The deck is the top of a mobile robot and the seat for its exchangeable modules. Take its centre as datum, x across, y along with the front negative.

Modules need a flat top with M8 threads at (±125, ±150), each loaded with up to 500 N downward, and two flush bushes at (±118, 0) with 16 mm shanks and 90° heads of 20 mm. The M8 threads also take eye bolts for lifting the robot, which weighs up to 62 kg. A 16-pin socket with a 28 mm barrel sits at (0, -250).

The deck rests on two frame flanges that are flat from x 74 to 100 on each side, but cut back to x 77 from y ±172 to ±228, with M5 threads at x ±86 and y ±50, ±150 and ±250. Around them the shell has a sealing ledge with an opening of 274 x 548 mm, corners R25; the shell's walls leave room for a plate of 300 x 580. Rain stands on it. 25 a year.

A flat plate with holes suits laser-cut 5052-H32 sheet, painted, with the screw, nut and bush holes drilled in a jig.

Thickness comes from two places. An M5 countersink from 11.2 to 5.5 mm is 2.85 mm deep, so 3 mm sheet would leave a knife edge; 4 mm leaves a land. And the M8 points hang 25 mm outside the flange: 500 N × 25 mm = 12.5 N m, over the some 52 mm of plate that the flange's notch leaves supported, gives about 90 MPa in 4 mm. That is under half of the sheet's yield, 193 MPa. Lifting pulls up against the screws at x ±86: if two eye bolts carry all 62 kg straight up, each takes 304 N, and 304 N × 39 mm = 11.9 N m is no more than that.

The plate is 294 x 572 mm with corners R35, so it overlaps the shell's opening by 10 mm at the sides and 12 at the ends for the seal. Twelve countersunk holes keep the top free for modules. The M8 threads are closed self-clinching nuts in 10.5 mm holes, so no water comes through them. The screw and bush holes lie inside the seal too, so the screws need an O-ring under the head and the bushes sealant under theirs. The socket's hole is 28.4 mm.

The part in build123d (millimetres):

```python
"""Deck. x and y start at its centre, z at the ground: its underside lies at 322, its top at 326."""

from functools import cache
from build123d import *

CLEAR = {3: 3.4, 4: 4.5, 5: 5.5, 6: 6.6, 8: 9}
SUNK = {5: 11.2, 6: 13.44}  # heads of ISO 10642
CLINCH = {5: (6.4, 8.7, 2), 8: (10.5, 12.7, 13)}  # self-clinching nuts: shank, body, height
MODULE_SOCKET = (0, -250, 28, 36, 24)
DECK = (294, 572, 35)
DECK_Z = 322
DECK_T = 4
DECK_TOP = DECK_Z + DECK_T
DECK_SCREW_X, DECK_SCREW_Y = 86, (-250, -150, -50, 50, 150, 250)
MODULE_HOLES, BUSH_X = (250, 300), 118  # module interface: four M8, which also take eye bolts for lifting the robot, and two flush bushes
BUSH = (16, 13)
BUSH_HEAD = 20


def grid(across, along):
    return [(sx * across / 2, sy * along / 2) for sx in (-1, 1) for sy in (-1, 1)]


def outline(points, plane=Plane.XY, edge=fillet):
    """A closed outline; a third number rounds that corner."""
    with BuildSketch() as sketch:
        Polygon(*[p[:2] for p in points], align=None)
        for x, y, size in (p for p in points if len(p) == 3):
            edge(sketch.vertices().sort_by_distance((x, y, 0))[0], size)
    face = sketch.face()
    return plane * (face if face.normal_at().Z > 0 else -face)


def section(*points):
    """Half the section of a round piece, as (radius, z); a third number chamfers that corner."""
    return outline(points, Plane.XZ, chamfer)


def face_up(z):
    return Plane.XY.offset(z)


def on_top(points, z):
    return [Pos(x, y, z) for x, y in points]


MODULE_NUTS, BUSHES = grid(*MODULE_HOLES), [(-BUSH_X, 0), (BUSH_X, 0)]
DECK_SCREWS = [(s * DECK_SCREW_X, y) for s in (-1, 1) for y in DECK_SCREW_Y]


def countersunk(d, head, depth):
    return Solid.revolve(section((0, 0), (head / 2, 0), (d / 2, (d - head) / 2), (d / 2, -depth), (0, -depth)), 360, Axis.Z)


@cache
def make_deck():
    with BuildPart() as deck:
        with BuildSketch(face_up(DECK_Z)):
            RectangleRounded(*DECK)
        extrude(amount=DECK_T)
        for d, head, points in ((CLEAR[5], SUNK[5], DECK_SCREWS), (BUSH[0], BUSH_HEAD, BUSHES)):
            with Locations(*on_top(points, DECK_TOP)):
                add(countersunk(d, head, DECK_T), mode=Mode.SUBTRACT)
        for d, points in ((CLINCH[8][0], MODULE_NUTS), (MODULE_SOCKET[2] + 0.4, [MODULE_SOCKET[:2]])):
            with Locations(*on_top(points, DECK_TOP)):
                Hole(d / 2, DECK_T)
    return deck.part


result = make_deck()
```
